Needed: 6,000 treads a year for the free rollers of a mecanum wheel that runs on bare concrete. Ten rollers, skewed 45°, must together roll like one round wheel of 80 mm radius.

Datum: the roller's middle, on its axis, 66 mm from the wheel's axis.
- Core: aluminium tube, 16 mm outside, 58.5 mm long, with five grooves 4 mm wide and 1 mm deep at 7 mm pitch about the middle.
- Beyond each core end stand a 1 mm bush flange and a 2 mm washer, both 15 mm across. Grit must not reach the bushes.
- The holding tabs' inner faces are 65 mm apart; the roller floats 0.5 mm endways.
- Loads: 1,000 N radially, 530 N along the axis.
- The tread must grip, and must not come loose from its core.

The wheel's outline fixes the barrel. In the middle the radius is 80 − 66 = 14 mm. At the ends, 31.5 mm along an axis skewed by 45°, the axis lies 22.3 mm to one side. Straight outward that leaves √(80² − 22.3²) − 66 = 10.8 mm, but the end's round edge stands square to the skewed axis and meets the outline further over, 23.9 mm to one side, where only 10.6 mm fits. I take 10.6 mm and join the points with an arc.

Polyurethane grips concrete and wears well, and 6,000 a year pay for a mould. TPU is moulded straight over the primed core and fills its grooves. Their flanks total 236 mm², so 530 N along the roller presses on them with 2.2 MPa even if the bond fails.

At 63 mm the tread overhangs the core by 2.25 mm at each end. These lips reach over the flange and part of the washer. At 15.4 mm inside they would clear the washer by 0.2 mm all round and keep only coarse grit out; finer grit would still get to the bushes. So the last 0.75 mm of each lip comes in to 14.4 mm inside and rubs lightly on the washer. The lip reaches 1 mm over the washer, less 0.25 mm when the roller floats away from it, so an edge of 0.75 mm never drops off. Over the flange the lip stays at 15.4 mm, or tread caught behind the flange would take up the roller's float. TPU easily stretches the 7% that brings this edge off the mould's core, and the 4% that lets flange and washer in. About 1 mm stays free to each tab.

The part in CadQuery (millimetres):

```python
"""Roller. The barrel keeps the wheel's outline round; its lips reach over the thrust washers and rub on them, to keep grit from the bushes. Drawn free."""

import cadquery as cq

WHEEL_R = 80
ROLLER_CIRCLE = 66
ROLLER_L = 63
ROLLER_END_D = 21.2
TAB_SPAN = 73
WHEEL_T = 4
CORE_D = 16
THRUST_D = 15
THRUST_T = 2
ROLLER_FLOAT = 0.5
GROOVE_D, GROOVE_W, GROOVE_Z = 14, 4, [7 * k for k in (2, 1, 0, -1, -2)]
ROLLER_PIN_L = TAB_SPAN - 2 * (WHEEL_T + THRUST_T)
CORE_L = ROLLER_PIN_L - 2 - ROLLER_FLOAT


core_grooves = (
    cq.Workplane("XZ")
    .pushPoints([((GROOVE_D + CORE_D) / 4, z) for z in GROOVE_Z])
    .rect((CORE_D - GROOVE_D) / 2, GROOVE_W)
    .revolve(360, (0, 0, 0), (0, 1, 0))
)

half, end, lip = ROLLER_L / 2, ROLLER_END_D / 2, THRUST_D / 2 + 0.2
rub, rub_from = THRUST_D / 2 - 0.3, (ROLLER_PIN_L + ROLLER_FLOAT) / 2  # stays on the washer through the whole float
mouth = [(rub, half), (rub, rub_from), (lip, rub_from), (lip, CORE_L / 2), (CORE_D / 2, CORE_L / 2)]

result = (
    cq.Workplane("XZ")
    .moveTo(end, -half)
    .threePointArc((WHEEL_R - ROLLER_CIRCLE, 0), (end, half))
    .polyline(mouth + [(r, -z) for r, z in reversed(mouth)], includeCurrent=True)
    .close()
    .revolve(360, (0, 0, 0), (0, 1, 0))
    .union(core_grooves)
)
```
